- Link between a robot's forearm-roll drive and its bending wrist; it houses the wrist's drive.
- Datum: the wrist axis, along x; y runs back (mm).
- Roll drive output at y 133: 54 across, twelve M3 on a 40 circle, 3 mm dowel. Peak 34 N m. The harness passes its centre in an 18 mm sleeve.
- Wrist reducer on the +x side: 60 mm body, 74 mm flange with its inner face at x 26.5, eight M3 on a 67 circle. Peak 28 N m. Its output ends at x 13.5, inside the wrist.
- Wrist: x −24.5 to 18.4, radius 46.5, swinging ±121 degrees onto two 15 × 6 buffers with M4 studs.
- Motor: 38 square, 62 long, parallel to the axis, 97 away, belt outside.
- A separate far cheek closes the fork at x −26.
- An air valve (31.5 × 24 × 17) and a tool socket open upward.
- Dry, IP40. 1,500 yearly.

The reducer's output reaches 4.9 mm into the wrist, so the wrist can only go on sideways. The casting therefore has one cheek, on the drive side, and ends in a milled face at x −26 for the other.

A hollow box with bosses inside suits A356, gravity die cast round sand cores, with walls of about 4 mm. Seats and faces are milled from 1.5 mm of stock, but the flat on top has only 0.4 to 0.7 mm to come off. A casting that is 0.5 mm low would keep some rough skin there, so the die must add a pad 1 mm high within the flat's outline; milling takes it all off again.

- **Drive cheek:** from x 19.9 to 37.5, thick enough to sink the reducer's flange and leave room for the belt under a cover.
- **Fork root:** behind the round boss it opens upward and downward, so the wrist's nose clears it over the whole swing. Two bosses with M4 threads carry the buffers there.
- **Rear wall:** 5.5 mm, between the output's seat and a milled pad. The pad takes a steel ring under the M3 heads, which would otherwise sink into the cast metal.
- **Top:** a milled flat with holes for the socket, the valve's ports and its screws.

The part in CadQuery (millimetres):

```python
"""Forearm."""

import math
import cadquery as cq

FOREARM = 300
X, Y, Z = cq.Vector(1, 0, 0), cq.Vector(0, 1, 0), cq.Vector(0, 0, 1)
STOCK = 1.5  # on machined faces of castings
DRAFT = math.tan(math.radians(0.8))
LEAD_IN = 0.5
PITCH = {3: 0.5, 4: 0.7}  # ISO 261, coarse
TAP_DRILL = {3: 2.5, 4: 3.3}
CLEAR = {3: 3.4}  # ISO 273, medium
SUNK_HEAD = 2.24  # ISO 10642, in diameters
DRILL_POINT = math.tan(math.radians(20))
FLANK_MILL = 16


def on(point, way):
    """A place at point whose z runs along way."""
    return cq.Location(cq.Plane(point, Y if abs(way.x) > 0.9 else X, way))


def pattern(place, spots):
    return [place * cq.Location((u, v, 0)) for u, v in spots]


def polar(radius, angle):
    return radius * math.cos(math.radians(angle)), radius * math.sin(math.radians(angle))


def bolt_circle(pcd, count, start=0):
    return [polar(pcd / 2, start + 360 * k / count) for k in range(count)]


def corners(u, v):
    return [(u, v), (-u, v), (-u, -v), (u, -v)]


def on_side(x, spots, way):
    """Places at (y, z) on a face square to x."""
    return [on((x, y, z), way) for y, z in spots]


def oblong(u0, v0, u1, v1, r):
    return [(u1 - r, v0 + r, r), (u1 - r, v1 - r, r), (u0 + r, v1 - r, r), (u0 + r, v0 + r, r)]


def tangents(rounds, grow=0):
    """The straights (from, to) that join circles (u, v, r) anticlockwise."""
    straights = []
    for (u, v, r), (p, q, s) in zip(rounds, rounds[1:] + rounds[:1]):
        step = cq.Vector(p - u, q - v, 0)
        lean, along = (r - s) / step.Length, step.normalized()
        out = along * lean + cq.Vector(along.y, -along.x, 0) * math.sqrt(1 - lean * lean)
        straights.append((cq.Vector(u, v, 0) + out * (r + grow), cq.Vector(p, q, 0) + out * (s + grow)))
    return straights


def outline(place, rounds, grow=0):
    straights = tangents(rounds, grow)
    start = straights[0][0]
    wire = cq.Workplane(cq.Plane(place)).moveTo(start.x, start.y)
    for (_, b), (c, _) in zip(straights, straights[1:] + straights[:1]):
        wire = wire.lineTo(b.x, b.y).tangentArcPoint((c.x, c.y), relative=False)
    return wire.close()


def slab(place, rounds, start, end):
    return outline(place * cq.Location((0, 0, start)), rounds).extrude(end - start)


def block(x0, x1, y0, y1, z0, z1):
    return cq.Workplane().box(x1 - x0, y1 - y0, z1 - z0, centered=False).translate((x0, y0, z0))


def at_each(places, tool):
    return cq.Workplane().newObject([tool.val().moved(place) for place in places])


def rod(places, d, start, end):
    return at_each(places, cq.Workplane(origin=(0, 0, start)).circle(d / 2).extrude(end - start))


def turned(places, profile):
    """A half section (r, z) revolved about the z of each place."""
    return at_each(places, cq.Workplane("XZ").polyline(profile).close().revolve(360, (0, 0, 0), (0, 1, 0)))


def drilled(places, mouth, d, deep):
    """Holes with a drill point, below a mouth (r, z)."""
    return turned(places, [(0, 0), *mouth, (d / 2, -deep), (0, -deep - DRILL_POINT * d / 2)])


def drill(places, d, depth):
    return drilled(places, [(d / 2, 0)], d, depth)


def tap(places, size, depth):
    r, d = size / 2, TAP_DRILL[size]
    return drilled(places, [(r, 0), (r, -depth), (d / 2, -depth)], d, depth + 3 * PITCH[size])


def ream(places, size, depth):
    r, d = size / 2, size - 0.2
    return drilled(places, [(r + 0.3, 0), (r, -0.3), (r, -depth), (d / 2, -depth)], d, depth + 1)


def sink(places, size, depth):
    head, d = SUNK_HEAD * size / 2, CLEAR[size]
    return drilled(places, [(head, 0), (d / 2, d / 2 - head)], d, depth)


def seat(place, d, depth):
    r = d / 2
    return turned([place], [(0, 0), (r + LEAD_IN, 0), (r, -LEAD_IN), (r, -depth), (0, -depth)])


ACROSS = on((0, 0, 0), X)

# the reducers of J4 and J5
R4_OUT_Z, R4_OUT_D, R4_OUT_PCD, R4_OUT_COUNT = 20.5, 54, 40, 12
R4_PIN = (3, 20)  # diameter, radius on which it lies
R5_OD, R5_FLANGE, R5_PCD, R5_COUNT, R5_SCREW, R5_BODY, R5_OUT_Z = 74, 5.5, 67, 8, 3, 60, 18.5

LIMB_HALF, LIMB_R, LIMB_EDGE, LIMB_WALL = 46, 46.5, 15, 4
J4_WITNESS_X = 22
J4_SEAT_Y = -146.5
FORE_END, FORE_ROOT, FORE_RIM = 135, 63, 37.5
FORE_NEAR, FORE_FAR = 19.9, -26  # the cheeks' inner faces
FORE_WALL_X = 24  # inside of the wall that carries the J5 motor
FORE_SIDE = [(0, 0, LIMB_R), (FORE_END + 10, 0, LIMB_R)]
FORE_COVER_SCREWS = [(-40.5, 0), (20, 38), (20, -38), (129, 35), (129, -35)]
NOSE = [(30, -48.2), (33, -53.5)]  # the wrist's round end: radius, height
FORK_ROWS = [(0, 21, 61.5, 4), (10, 21, 61.8, 4), (20, 22, 62.6, 6), (30, 28.5, 64, 14), (40, 33.7, 66, 24), (50, 34.6, 68.8, 30)]
FORK_CORNER = 3
J4_OUTPUT_Y = FOREARM + J4_SEAT_Y - R4_OUT_Z
J4_WALL_Y = 127.5
J4_SLEEVE_D = 18
SLEEVE_LIP, SLEEVE_COLLAR = 6.5, 1.5  # the collar lies shut in between a reducer's output and its link
J4_SLEEVE_Y = J4_OUTPUT_Y - SLEEVE_COLLAR
J4_RING_D = 47  # the clamp ring on the milled pad under the output's screws
J5_OUTPUT_X = 13.5
J5_MOTOR_X = 30
J5_BELT_ANGLE = -10.5
J5_SEAT_X = J5_OUTPUT_X + R5_OUT_Z
J5_WEB_X = J5_SEAT_X - R5_FLANGE
J5_CLOCK = J5_BELT_ANGLE + 180 / R5_COUNT  # one of the reducer's screws lies midway between the belt's strands
J5_PLATE_SCREWS = [(82, 10), (108, 10), (120, -8)]
FORE_CHEEK_SCREWS = [(72, 38), (72, -38), (119.5, 38), (119.5, -38)]
FORE_DOWEL = (68.5, 30)
TOOL_SOCKET_Z = 45.8
TOOL_SOCKET, TOOL_SOCKET_SCREWS = cq.Location((4, 86, TOOL_SOCKET_Z)), corners(9, 9)
AIR_PORTS, VALVE_SCREWS, VALVE_TOP = [(-7, 106), (-7, 119)], [(6, 108), (6, 120)], 41
ROOT_TIE = on((-3, FORE_ROOT - STOCK, 8), -Y)
FORE_EARTH = on((21, 77.5, 22), -X)
J5_STOP, J5_STOP_ARM, J5_BUFFER, J5_BUFFER_STUD, J5_BUFFER_X, WRIST_NECK = 121, 41, (15, 6), 4, 10, 39
J5_STOP_SEATS = [
    cq.Location((0, 0, 0), (1, 0, 0), side * J5_STOP)
    * on((J5_BUFFER_X, -J5_STOP_ARM, -side * (WRIST_NECK + J5_BUFFER[1])), Z * side)
    for side in (-1, 1)
]


def forearm_body():
    """The side outline drawn out to x = +-LIMB_HALF, with draft from the parting at x = 0 and rounded edges."""
    sections = [outline(ACROSS * cq.Location((0, 0, x)), FORE_SIDE, -DRAFT * abs(x)).val() for x in (-LIMB_HALF, 0, LIMB_HALF)]
    return cq.Workplane(obj=cq.Solid.makeLoft(sections, True)).faces("|X").edges().fillet(LIMB_EDGE)


def forearm_gap(wall=0):
    """The room beside the near cheek and its boss."""
    rows = [(-z, *row) for z, *row in FORK_ROWS[:0:-1]] + FORK_ROWS
    (small, _), (wide, low) = NOSE
    face, rim, foot = FORE_NEAR + wall, LIMB_R - 0.1 - wall, -low - 0.6
    far = -LIMB_HALF
    sections = [
        outline(
            cq.Location((0, 0, z)),
            [(near - 4, -66, 4), (near - r, root - r, r), (far + FORK_CORNER, root - FORK_CORNER, FORK_CORNER), (far + 4, -66, 4)],
            wall,
        ).val()
        for z, near, root, r in rows
    ]
    cheek = turned(
        [cq.Location(cq.Plane((0, 0, 0), -Y, X))],
        [(0, face), (rim, face), (rim, small + 0.8 + wall), (foot, wide + 2 + wall), (foot, 60), (0, 60)],
    )
    gap = cq.Workplane(obj=cq.Solid.makeLoft(sections)).cut(cheek)
    if not wall:  # a boss and a flat for each buffer
        gap = gap.cut(rod(J5_STOP_SEATS, J5_BUFFER[0] + 1, -9, 0))
        gap = gap.union(rod(J5_STOP_SEATS, J5_BUFFER[0] + 1, 0, 4))
    return gap


def forearm_pocket(floor):
    """The room under the near forearm cover."""
    lining = forearm_gap(LIMB_WALL).intersect(block(-FORE_RIM, FORE_RIM, -50, FORE_END, -LIMB_R, LIMB_R))
    return (
        slab(ACROSS, [(0, 0, 40.5), (J4_WALL_Y - 4, -36.5, 4), (J4_WALL_Y - 4, 36.5, 4)], floor, 60)
        .cut(lining)
        .cut(rod(on_side(FORE_RIM, FORE_COVER_SCREWS, X), 9, -20, 0))
    )


def forearm_core():
    front, rear = FORE_ROOT + LIMB_WALL + 12, J4_WALL_Y - 4
    return (
        forearm_pocket(J5_WEB_X + STOCK)
        .cut(block(0, J5_MOTOR_X + STOCK, FORE_ROOT, 140, -50, 50))
        .union(slab(ACROSS, [(front, -30, 12), (rear, -38, 4), (rear, VALVE_TOP - 4, 4), (front, VALVE_TOP - 12, 12)], -55, FORE_WALL_X))
        .union(slab(ACROSS, [(109, -32, 7.5), (109, -3.5, 7.5), (74.6, -3.5, 7.5), (74.6, -32, 7.5)], 20, 35))  # the J5 motor goes in here
        .cut(rod(on_side(FORE_FAR, FORE_CHEEK_SCREWS + [FORE_DOWEL], X), 9, -STOCK, 13))
        # a tapered boss for the earth screw
        .cut(turned([FORE_EARTH], [(0, STOCK), (5.5, STOCK), (5.5 + (5 + STOCK) / 20, -5), (0, -5)]))
        .cut(rod([on((0, J4_WALL_Y, 0), -Y)], J4_RING_D + 0.2, 0, STOCK))
        .union(rod([ACROSS], R5_BODY - 2 * STOCK, FORE_NEAR, 30))
    )


# the casting
forearm = (
    forearm_body()
    .intersect(block(FORE_FAR - STOCK, FORE_RIM, -60, FORE_END + STOCK, -60, 60))
    .cut(forearm_gap())
    .cut(forearm_core())
)

# the far side and the earth screw's spot face
forearm = (
    forearm
    .cut(slab(on((FORE_FAR, 0, 0), -X), oblong(52, -56, 146, 56, 10), 0, STOCK + 0.5))
    .cut(tap(on_side(FORE_FAR, FORE_CHEEK_SCREWS, -X), 3, 8))
    .cut(ream(on_side(FORE_FAR, [FORE_DOWEL], -X), 3, 5))
    .cut(rod([FORE_EARTH], 13, 0, 2))
)

# the J5 reducer, its motor and the cover
J5_WEB = on((J5_WEB_X, 0, 0), X)
forearm = (
    forearm
    .cut(rod([ACROSS], R5_OD + 1, J5_WEB_X, FORE_RIM + 1))
    .cut(seat(J5_WEB, R5_BODY, 8.5))
    .cut(tap(pattern(J5_WEB, bolt_circle(R5_PCD, R5_COUNT, J5_CLOCK + 180 / R5_COUNT)), R5_SCREW, 8.5))
    .cut(slab(on((J5_MOTOR_X, 0, 0), X), [(112, -34, 5.5), (121.5, -14, 5.5), (121.5, 12, 5.5), (78, 12, 5.5), (78, -34, 5.5)], 0, STOCK + 0.5))
    .cut(tap(on_side(J5_MOTOR_X, J5_PLATE_SCREWS, X), 3, 7.5))
    .cut(tap(on_side(FORE_RIM, FORE_COVER_SCREWS, X), 3, 5.5))
)

# the end that stands on J4's output
J4_OUTPUT = on((0, J4_OUTPUT_Y, 0), Y)
FLANK_Y = J4_WALL_Y - FLANK_MILL / 2
forearm = (
    forearm
    .cut(slab(on((0, FORE_END, 0), Y), oblong(-36, -56, 46, 56, 10), 0, STOCK + 0.5))
    .cut(seat(on((0, FORE_END, 0), Y), R4_OUT_D, FORE_END - J4_OUTPUT_Y))
    .cut(rod([J4_OUTPUT], J4_SLEEVE_D + 2 * SLEEVE_LIP + 1, -SLEEVE_COLLAR, 0))
    .cut(seat(on((0, J4_SLEEVE_Y, 0), Y), J4_SLEEVE_D, 6))
    .cut(drill(pattern(J4_OUTPUT, bolt_circle(R4_OUT_PCD, R4_OUT_COUNT, 15)), CLEAR[3], 7))
    # the pad inside, cut with the side of an end mill
    .cut(slab(ACROSS, [(FLANK_Y, side * (J4_RING_D + 3) / 2, FLANK_MILL / 2) for side in (-1, 1)], FORE_FAR - 0.3, FORE_WALL_X - 0.3))
    .cut(ream([on((0, J4_OUTPUT_Y, R4_PIN[1]), Y)], R4_PIN[0], 6.5))
)

# the tool socket, the air ports and the valve
TOP = cq.Location((0, 0, TOOL_SOCKET_Z))
forearm = (
    forearm
    .cut(slab(TOOL_SOCKET, oblong(-18, -15, 15, 41, 5.5), 0, 2))
    .cut(rod([TOOL_SOCKET], 15, -8, 0))
    .cut(tap(pattern(TOOL_SOCKET, TOOL_SOCKET_SCREWS), 3, 6.5))
    .cut(rod(pattern(TOP, AIR_PORTS), 10, -6, 0))
    .cut(sink(pattern(TOP, VALVE_SCREWS), 3, 6))
)

# holes drilled in a jig
forearm = (
    forearm
    .cut(tap([on((-3, FORE_ROOT - STOCK, 8), -Y)], 3, 7))
    .cut(tap([FORE_EARTH], 4, 6))
    .cut(tap(J5_STOP_SEATS, J5_BUFFER_STUD, 8))
    .cut(drill([on((J4_WITNESS_X, FORE_END - 4, 0.3 - LIMB_R), -Z)], 3, 1.5))  # J4's witness
)

result = forearm
```
